- Job: right-hand upright of a framed drawer front, 166 mm high; it also joins the front to the drawer box.
- Datum: lower right corner, seen from the front.
- Two rails end 50 mm in from the right edge, centred at heights 25 and 141, each with two 6 mm dowels 20 mm apart, standing out 15 mm.
- A 6 mm panel between the rails, at mid-thickness, reaches 5.5 mm past their ends, from height 44.5 to 121.5.
- Behind, the 12 mm drawer side butts on, centred 17 mm from the right edge: a 6 mm dowel at height 40 enters 10 mm, and a cam pin with 11 mm of thread sits at height 90.
- The 3 mm drawer bottom, centred at height 25, enters 5.5 mm from behind and ends 17.5 mm from the right edge.
- Load: 150 N down, half of a child's pull on the drawer.
- Two drawers per cabinet: 20,000 a year.

Five pieces meet in this short strip, so the work lies in keeping their cuts apart. It is 50 x 166 mm, from 15 mm MDF with oak paper.

The panel's groove is 6.3 mm wide and 6 mm deep. It stops short of the rail dowels, with 2.8 mm of board between its round ends and their bores, and is hidden once the rails are on.

Behind, a 3.3 mm groove for the drawer bottom runs in from the left edge and stops at the drawer side, so it never shows at the right edge.

The cam pin draws the front tight, and the dowel takes the 150 N in shear. Their bores are 11.5 and 11 mm deep, so at least 3.5 mm of board is left behind the visible face.

CAD program (FreeCAD, mm):

```python
"""Drawer right stile.

The origin is the middle of the board: +X to the right edge, +Y up, +Z to the visible face.
The brief's datum, the lower right corner, lies at X 25, Y -83.
"""

import FreeCAD as App
import Part
from FreeCAD import Vector

WIDTH = 800
BAY_H = 170
BOARD, STRIP, PANEL = 15, 50, 6  # MDF faced with resin-treated grey oak paper
THIN = 3  # drawer bottom
GROOVE = 6
PLAY = 0.3
INNER_W = WIDTH - 2 * BOARD
GAP = 2
BAY_W = (INNER_W - BOARD) / 2
DRAWER_W = BAY_W - 2 * GAP
DRAWER_H = BAY_H - 2 * GAP
RUNNER_T = 13
BOX_W = BAY_W - 2 * RUNNER_T
BOX_H = 100
BOX_T = 12
BOX_FIXING_PITCH = 50
BOTTOM_AT, BOTTOM_LIP = (STRIP - DRAWER_H) / 2, 10
BOX_AT = BOTTOM_AT - BOTTOM_LIP + BOX_H / 2
DOWEL_PITCH = 20
DOWEL_BORE = (6, 16)
DOWEL_FACE_BORE = (6, 11)
PIN_PILOT = (3.5, 11.5)
# The left edge and the inner face, each with its normal into the board
LEFT = App.Placement(Vector(-STRIP / 2, 0, 0), App.Rotation(Vector(1, 1, 1), 120))
IN = App.Placement(Vector(0, 0, -BOARD / 2), App.Rotation())


def row(pitch, count=2, middle=0):
    return [middle + pitch * (i - (count - 1) / 2) for i in range(count)]


def pairs(pitch, middles):
    return [y for middle in middles for y in row(pitch, middle=middle)]


def placed(shape, side, x, y):
    shape.Placement = side.multiply(App.Placement(Vector(x, y, 0), App.Rotation()))
    return shape


def bores(side, bore, points):
    return [placed(Part.makeCylinder(bore[0] / 2, bore[1]), side, x, y) for x, y in points]


def groove(side, length, sheet, at=(0, 0)):
    """A routed groove for a sheet; its round ends lie beyond the length."""
    r = (sheet + PLAY) / 2
    x = length / 2
    outline = Part.Wire([
        Part.LineSegment(Vector(-x, -r, 0), Vector(x, -r, 0)).toShape(),
        Part.Arc(Vector(x, -r, 0), Vector(x + r, 0, 0), Vector(x, r, 0)).toShape(),
        Part.LineSegment(Vector(x, r, 0), Vector(-x, r, 0)).toShape(),
        Part.Arc(Vector(-x, r, 0), Vector(-x - r, 0, 0), Vector(-x, -r, 0)).toShape(),
    ])
    return placed(Part.Face(outline).extrude(Vector(0, 0, GROOVE)), side, *at)


hand = 1

side = (BOX_W - BOX_T - DRAWER_W + STRIP) / 2  # where the drawer's side meets it
dowel, pin = row(BOX_FIXING_PITCH, middle=BOX_AT)
dowels = pairs(DOWEL_PITCH, row(DRAWER_H - STRIP))

board = Part.makeBox(STRIP, DRAWER_H, BOARD, Vector(-STRIP / 2, -DRAWER_H / 2, -BOARD / 2))
cutters = bores(LEFT, DOWEL_BORE, [(y, 0) for y in dowels])
cutters.append(groove(LEFT, DRAWER_H - 2 * STRIP + 2 * GROOVE, PANEL))
cutters.append(groove(IN, STRIP, THIN, (side - STRIP / 2, hand * BOTTOM_AT)))
cutters += bores(IN, PIN_PILOT, [(side, hand * pin)])
cutters += bores(IN, DOWEL_FACE_BORE, [(side, hand * dowel)])

result = board.cut(cutters)
Part.show(result)
```
